Riders charge phones from a USB-A port in the foot of the handlebar display. I need its cover: opened with a fingernail, never lost, and tight against spray and dirt. The socket itself is waterproof.

Datum is the port's centre on the flat outer face, with Z into the case and Y toward the side where the cover stays attached. The port is 12.6 x 5.2 mm, the long side along X, and the socket begins at Z 1.7. The flat seat reaches X ±8.7 and Y -4.5 to 10.5. For the attachment there are two 2.3 mm holes at X ±5.6, Y 8.2, through a 1.8 mm wall. Epoxy is poured behind that wall after the cover is fitted; there is 5 mm of depth for it there.

Stay within 6 mm outside the face. Expect -20 to +60 °C and 100,000 pieces a year.

Plug, hinge and fastening can all be one piece of TPE, so nothing has to be assembled but the cover itself.

The tongue is 0.25 mm larger than the port on each side and 1.6 mm long, which stops it 0.1 mm before the socket. It is hollow, with 1.25 mm walls, so it yields as it goes in.

A tether 1 mm thick and 15 mm wide bends as the hinge. Two 2.5 mm pegs hold it. Each is hollow but closed at its tip: a blunt pin pushed inside stretches it thin enough to pass the 2.3 mm hole. Its 2.9 mm barb then opens behind the wall, and the epoxy locks it.

The cover is 17 x 8.6 mm and 4.4 mm thick. One end is undercut by 1.8 mm, with a deeper notch 4.8 mm wide for the nail.

The part in FreeCAD (millimetres):

```python
"""Port cover."""

import math

import FreeCAD as App
import Part
from FreeCAD import Vector

WALL = 2
EDGE = 0.4
FOOT = -20.2
PORT_Z, PORT_SEAT = 14.4, FOOT
PORT_W, PORT_H = 12.6, 5.2  # passes a USB-A plug, 12 x 4.5
SOCKET_Y = -18.5
COVER_W, COVER_H, COVER_T, COVER_RAMP = 17, 8.6, 4.4, 1.6
NOTCH_W, NOTCH_L, NOTCH_DEPTH, STEP_DEPTH = 4.8, 1.8, 3.3, 2
TETHER_W, TETHER_L, TETHER_T, SQUEEZE = 15, 6, 1, 0.25
PEG_D = 2.5
PEG_L = 1.9
PEG_X = 5.6
PEG_Z = 6.2
PEG_BARB_D, PEG_TIP_D, PEG_BARB_L, PUSH_PIN_D = 2.9, 1.6, 1.5, 1.1


def rounded_rect(width, height, radius, z=0):
    x, y = width / 2 - radius, height / 2 - radius
    corners = [(x, y), (-x, y), (-x, -y), (x, -y)]
    arcs = [
        Part.makeCircle(radius, Vector(cx, cy, z), Vector(0, 0, 1), 90 * i, 90 * (i + 1))
        for i, (cx, cy) in enumerate(corners)
    ]
    edges = []
    for arc, following in zip(arcs, arcs[1:] + arcs[:1]):
        edges += [arc, Part.makeLine(arc.Vertexes[-1].Point, following.Vertexes[0].Point)]
    return Part.Wire(edges)


def tapered_block(width, height, radius, top, depth, taper=1):
    """A rounded block that narrows downward from its top."""
    inset = depth * math.tan(math.radians(taper))
    upper = rounded_rect(width, height, radius, top)
    lower = rounded_rect(width - 2 * inset, height - 2 * inset, radius - inset, top - depth)
    return Part.makeLoft([lower, upper], True, True)


def nail_notch():
    """The step and notch by which the port cover is prised out."""
    x = -COVER_W / 2 - NOTCH_L
    step = Part.makeBox(
        2 * NOTCH_L, COVER_H + 2, 2 * STEP_DEPTH, Vector(x, -COVER_H / 2 - 1, -STEP_DEPTH)
    )
    notch = Part.makeBox(
        2 * NOTCH_L, NOTCH_W, 2 * NOTCH_DEPTH, Vector(x, -NOTCH_W / 2, -NOTCH_DEPTH)
    )
    return step.fuse(notch)


def make_port_cover():
    """Lies on its seat, with its tongue toward +Z and its tether toward +Y."""
    cover = tapered_block(COVER_W, COVER_H, 0.8, 0, COVER_T)
    bottom = min(cover.Faces, key=lambda face: face.CenterOfMass.z)
    cover = cover.makeFillet(EDGE, bottom.Edges)
    # Hollow tongue and tether
    tongue = Part.Face(
        rounded_rect(PORT_W + 2 * SQUEEZE, PORT_H + 2 * SQUEEZE, 0.5 + SQUEEZE)
    ).extrude(Vector(0, 0, SOCKET_Y - PORT_SEAT - 0.1))
    top = max(tongue.Faces, key=lambda face: face.CenterOfMass.z)
    tongue = tongue.makeChamfer(0.3, top.Edges)
    hollow = tapered_block(PORT_W - 2, PORT_H - 2, 0.5, WALL, COVER_T)
    tether = Part.Face(rounded_rect(TETHER_W, TETHER_L + 1, 0.8)).extrude(Vector(0, 0, -TETHER_T))
    tether.translate(Vector(0, COVER_H / 2 + TETHER_L / 2 - 0.5, 0))
    # Ramp from the cover down to the tether
    ramp_x = COVER_W / 2 - NOTCH_L
    ramp_y = COVER_H / 2 - 0.5
    ramp = Part.Face(
        Part.makePolygon(
            [
                Vector(-ramp_x, ramp_y, -TETHER_T),
                Vector(-ramp_x, ramp_y, -TETHER_T - COVER_RAMP - 1),
                Vector(-ramp_x, ramp_y + COVER_RAMP + 0.5, -TETHER_T),
                Vector(-ramp_x, ramp_y, -TETHER_T),
            ]
        )
    ).extrude(Vector(2 * ramp_x, 0, 0))
    cover = cover.fuse(tongue).cut(hollow).fuse(tether).fuse(ramp).cut(nail_notch())
    # Hollow pegs: a blunt pin stretches each through its hole from outside, and the potting locks its barb
    places = [(side * PEG_X, PORT_Z - PEG_Z) for side in (-1, 1)]
    for x, y in places:
        shank = Part.makeCylinder(PEG_D / 2, PEG_L, Vector(x, y, 0))
        barb = Part.makeCone(PEG_BARB_D / 2, PEG_TIP_D / 2, PEG_BARB_L, Vector(x, y, PEG_L))
        cover = cover.fuse(shank.fuse(barb))
    for x, y in places:
        pin_hole = Part.makeCylinder(
            PUSH_PIN_D / 2, TETHER_T + PEG_L + 0.4, Vector(x, y, -TETHER_T)
        )
        cover = cover.cut(pin_hole)
    return cover.removeSplitter()


result = make_port_cover()
Part.show(result)
```
